- A hand-pulled cable frees the parking brake of a transfer cart. It must cross a hollow box beam, and its handle needs a firm seat on the outside.
- The beam's two webs are 8 mm thick and measure 168 mm over their outer faces. The crossing is square to them.
- The handle's bought guide has an M16 thread 18 mm long, then a 13 mm barrel; it reaches 70 mm in from its seat, and its hexagon stands 8 mm outside.
- Behind it runs a cable casing of 6 mm.
- The T-grip at rest reaches 58 mm beyond the guide's seat, and must then stay within 66 mm of the outer web.
- Pull on the handle's stop: up to 500 N. Dust and splashes; 60 a year.

One tube can be both the cable's way and the handle's seat. I saw it from thick S235 tube, 24 mm outside and 14 mm inside, because 14 mm is the tapping size for M16. The guide's 13 mm barrel slides through the same bore, so no second diameter is needed.

Length is 180 mm. That leaves 6 mm standing out of each web for a fillet weld all round, and puts the grip's far side 64 mm from the web, inside the limit of 66.

The outer end is tapped 22 mm deep for the guide's 18 mm thread. This is done after welding, which would distort a finished thread. Under the thread 4 mm of wall remain, ample for 500 N. The inner end stays plain, and its 14 mm bore takes a push-in bush round the casing.

The part in FreeCAD (millimetres):

```python
"""Release tube."""

import FreeCAD as App
import Part
from FreeCAD import Vector

WHEEL_X = 580
PLATE = 8  # deck and frame
BEAM_INSIDE = 152  # between the webs
WEB_IN, WEB_OUT = WHEEL_X - BEAM_INSIDE / 2 - PLATE, WHEEL_X + BEAM_INSIDE / 2 + PLATE
TUBE_OUT = 6
RELEASE_TUBE_D, RELEASE_TUBE_L = 24, WEB_OUT - WEB_IN + 2 * TUBE_OUT  # the handle's guide is screwed into a tube through the beam
GUIDE_M = 16
GUIDE_TAP = 22
CORE = {4: 3.3, 5: 4.2, 8: 6.8, 12: 10.2, 16: 14}


def ring(inside, outside, low, high):
    base = Vector(0, 0, low)
    return Part.makeCylinder(outside / 2, high - low, base).cut(Part.makeCylinder(inside / 2, high - low, base))


tube = ring(CORE[GUIDE_M], RELEASE_TUBE_D, -RELEASE_TUBE_L, 0)
tube = tube.cut(Part.makeCylinder(GUIDE_M / 2, GUIDE_TAP, Vector(0, 0, -GUIDE_TAP)))  # M16

result = tube
Part.show(result)
```
